Please design the plate that ties a welding robot's pedestal to a concrete floor. The pedestal's column is a steel tube, 356 mm outside with an 8 mm wall, standing upright on the middle of your plate. Take that centre as the datum. Above the plate stand about 230 kg, and the moving arm adds a tipping moment of up to 2 kN m in any direction and a twist of up to 2.2 kN m when it runs into its end stop. The site provides four M20 anchors. You place them, but a socket wrench must get down beside the column, and everything must stay inside 600 mm square. It's an indoor shop with grinding dust and wet floors. We need 800 a year.

The column is steel and has to stay put for good, so I weld it on and make the plate of S235, which welds easily. It is a flat laser-cut blank, 460 by 520 mm, with 10 mm corners and no machining. Four 22 mm holes lie 35 mm from the edges, on 390 by 450 mm. That puts each anchor 298 mm from the centre and 120 mm from the tube's wall, which is ample for a socket.

If the arm tips along a diagonal, one anchor takes 2,000 / 0.595 = 3.4 kN. On its 120 mm lever that is about 400 N m. Over a 200 mm strip, 20 mm thick, it gives 30 MPa. The plate stays stiff under the arm, and the heavy section also pulls less out of flat when the column is welded. It is painted with the finished pedestal.

CAD program (OpenSCAD, mm):

```openscad
// Floor plate.

$fn = 96;

floor_w = 460;
floor_l = 520;
plate_t = 20;
anchor_d = 22;
anchor_edge = 35;
corner_r = 10;
eps = 0.01;

module grid(w, h) {
    for (x = [-w / 2, w / 2], y = [-h / 2, h / 2])
        translate([x, y, 0]) children();
}

difference() {
    linear_extrude(plate_t)
        offset(r = corner_r)
            square([floor_w - 2 * corner_r, floor_l - 2 * corner_r], center = true);

    grid(floor_w - 2 * anchor_edge, floor_l - 2 * anchor_edge)
        translate([0, 0, -eps])
            cylinder(d = anchor_d, h = plate_t + 2 * eps);
}
```
